- What it does: presses on one flat contact of a hard drive's plug and carries 1.5 A to a circuit board.
- Reference: the mouth of the housing, y inward; z from its middle plane.
- Drive contact: slides in from the mouth, its face at z = 0.15. It should be touched at y = 2.2 with about 0.5 N. Snap bumps lift it 0.16 mm more, and a forced tongue 0.23 mm more.
- Rest for the free end: a 37° slope through y = 1.03, z = 0.57. The end must press on it when unplugged, clear of the incoming tongue.
- Passage: 0.84 wide at y = 9.5, narrowing to 0.61 at y = 0.83.
- Window into which the free end lifts: 0.65 wide, z = 0.85 to 1.4, from the mouth to y = 2.
- Root seat: 0.92 wide, z = 0.8 to 1.1, y = 9.5 to 11, open to the rear and clamped from below.
- Solder pad: z = 0.8, y = 11 to 12.6.
- Duty: 250 matings in air up to 40 °C.
- Quantity: 4,000,000 a year.

About 0.5 N must survive 250 matings and a forced tongue, which calls for a long, soft beam. I stamp it from 0.3 mm spring-hard phosphor bronze in a progressive die, with gold over nickel.

From root to nose it runs 7.3 mm, sloping down 7°, and tapers from 0.8 to 0.45 mm wide. That gives about 1.34 N/mm and clears the narrowing passage.

The die bends the beam 1.2° further than it sits, so its end rests on the slope with 7.3 × tan 1.2° = 0.15 mm of preload. The nose then hangs at z = -0.09 and the drive lifts it 0.24 mm: 0.39 × 1.34 = 0.52 N, at 316 MPa.

A forced tongue brings 0.62 mm, 0.83 N and about 510 MPa. The strip must spring back from 550. Without the taper the beam would be 13% stiffer and exceed that.

Beyond the nose a 37° ramp meets the drive's contact. Barbs 1 mm across hold the root, and a 1.6 mm tail is soldered.

The model, in CadQuery:

```python
"""Spring contact. Its origin is under the end of its tail, at the brief's y = 12.6 and z = 0.8; it points along +y, toward the mouth.
Spring-hard CuSn8, 1.3 N/mm. Preloaded 0.15 and lifted 0.24 by the drive's blade, it presses with 0.53 N at 320 MPa;
a tongue forced against the slot's roof brings it to 510 MPa, under yield."""

from math import cos, radians, sin, tan
import cadquery as cq

PITCH = 1.27
HOUSING_H = 4
STRIP_T = 0.3
TIP_R = 0.2
LEAD_W = 0.55
TAIL_L = 1.6
ROOT_L = 1.5
ROOT_W = 0.9
BARB_H = 0.05
BEAM_ANGLE, BEAM_RUN, BEAM_R, BEAM_W, NOSE_W, RAMP_ANGLE, RAMP_L = 7, 7.5, 0.6, 0.8, 0.45, 37, 1.1


def both_sides(half):
    """A symmetric outline from the points of its right half."""
    return half + [(-x, y) for x, y in reversed(half)]


def barbed_root(y, width):
    """Half a contact's tail and root: a shoulder that plugs the housing's seat at y, and a barb."""
    plain, barb = width / 2, width / 2 + BARB_H
    steps = [(barb, 0), (barb, 0.2), (plain, 0.4), (plain, 0.5), (barb, 0.55), (plain, 0.9)]
    return [(LEAD_W / 2, 0), (LEAD_W / 2, y)] + [(x, y + share * ROOT_L) for x, share in steps]


def spring_path(ahead):
    """The strip's middle line (y, z) as it sits: tail and root, the beam, and the ramp beyond its nose."""
    knee, z = TAIL_L + ROOT_L + ahead, STRIP_T / 2
    nose_y, nose_z = knee + BEAM_RUN, z - BEAM_RUN * tan(radians(BEAM_ANGLE))
    ramp = radians(RAMP_ANGLE)
    return [(0, z), (knee, z), (nose_y, nose_z), (nose_y + RAMP_L * cos(ramp), nose_z + RAMP_L * sin(ramp))]


def spring_tip(ahead):
    """The lower edge (y, z) of the ramp's end."""
    (y, z), ramp = spring_path(ahead)[-1], radians(RAMP_ANGLE)
    return y + STRIP_T / 2 * sin(ramp), z - STRIP_T / 2 * cos(ramp)


def spring_plan(ahead):
    """Half a spring; the beam tapers toward its nose, which spreads its stress."""
    nose = spring_path(ahead)[2][0]
    return barbed_root(TAIL_L, ROOT_W) + [(BEAM_W / 2, TAIL_L + ROOT_L), (NOSE_W / 2, nose), (NOSE_W / 2, spring_tip(ahead)[0])]


def strip_side(path, offset):
    """One side (y, z) of the strip, at an offset above its middle line, with its bends still sharp."""
    slopes = [radians(angle) for angle in (0, -BEAM_ANGLE, RAMP_ANGLE)]
    points = []
    for (y, z), before, after in zip(path, slopes[:1] + slopes, slopes + slopes[-1:]):
        middle, reach = (before + after) / 2, offset / cos((after - before) / 2)
        points.append((y - reach * sin(middle), z + reach * cos(middle)))
    return points


def bend(point):
    """Selects the edge across the strip at a point (y, z)."""
    return cq.selectors.NearestToPointSelector((0, *point))


path = spring_path(0)
radius = BEAM_R
plan = spring_plan(0)
lower, upper = strip_side(path, -STRIP_T / 2), strip_side(path, STRIP_T / 2)

outline = (
    cq.Workplane("XY")
    .polyline(both_sides(plan))
    .close()
    .extrude(HOUSING_H, both=True)
    .edges("|Z")
    .edges(">Y")
    .fillet(TIP_R)
)

strip = (
    cq.Workplane("YZ")
    .polyline(lower + upper[::-1])
    .close()
    .extrude(PITCH / 2, both=True)
    # The inside of each bend, then the outside
    .edges(bend(lower[1]) + bend(upper[2]))
    .fillet(radius)
    .edges(bend(upper[1]) + bend(lower[2]))
    .fillet(radius + STRIP_T)
    .intersect(outline)
)

result = strip
```
